In a robot finger two segments roll on each other, with nothing rigid between them. This part keeps them together.

- It joins two spools whose centres stay 15 mm apart while the joint bends from 0 to 90°. Each spool has a waist of 3 mm diameter in a groove 1.6 mm wide, between rims of 5.4 mm.
- The spools turn freely, in seats of 5.7 mm diameter that the part must not rub.
- It must pull the segments together at every angle, also with the finger's tendon slack.
- When the finger is knocked back or sideways, the joint may come apart. The part must stretch, survive, and draw the segments home.
- It must go on without opening the spools.
- Dry rooms; 840 a year.

Stretching over the spools and letting the joint spring home both call for rubber. NBR sheet of 1.5 mm fits the 1.6 mm groove, and a flat outline can be laser-cut.

The part is a strap with an eye at each end. The eyes are 14.6 mm apart on spools 15 mm apart, so the strap is always under tension. As the spool centres keep their distance, that tension hardly changes through the bend.

The eyes have 2.6 mm holes for the 3 mm waists, so they grip and turn with the spools and don't chafe on them. Stretched on, an eye is about 5.2 mm across and stays within the 5.4 mm rims, clear of the seats.

Each side of an eye is 1.2 mm wide, and the shank 2.4 mm, so the rubber's section is the same all along. Blends of 2 mm radius join them, as a sharp corner would start a tear.

The part in CadQuery (millimetres):

```python
"""Link. The rubber ligament between the two spools of a joint. It draws the segments together, and lets a finger that is knocked back or aside dislocate and spring home."""

import cadquery as cq

MODULE = 0.75
TEETH = 20
ROLL_R = MODULE * TEETH / 2
LINK = 2 * ROLL_R  # between the centres of a joint's two spools
LINK_R, LINK_T, LINK_SHANK, LINK_BLEND, LINK_EYE, LINK_SHORT = 2.5, 1.5, 2.4, 2, 2.6, 0.4  # the link is cut short, and its eyes tight

eyes = [(LINK_SHORT / 2, 0), (LINK - LINK_SHORT / 2, 0)]
link = (
    cq.Workplane("XY")
    .moveTo(LINK / 2, 0)
    .rect(LINK, LINK_SHANK)
    .extrude(LINK_T)
    .union(cq.Workplane("XY").pushPoints(eyes).circle(LINK_R).extrude(LINK_T))
    .edges("|Z")
    .filter(lambda corner: abs(corner.Center().y) > 1)
    .fillet(LINK_BLEND)
    .faces(">Z")
    .workplane(origin=(0, 0, 0))
    .pushPoints(eyes)
    .hole(LINK_EYE)
)

result = link
```
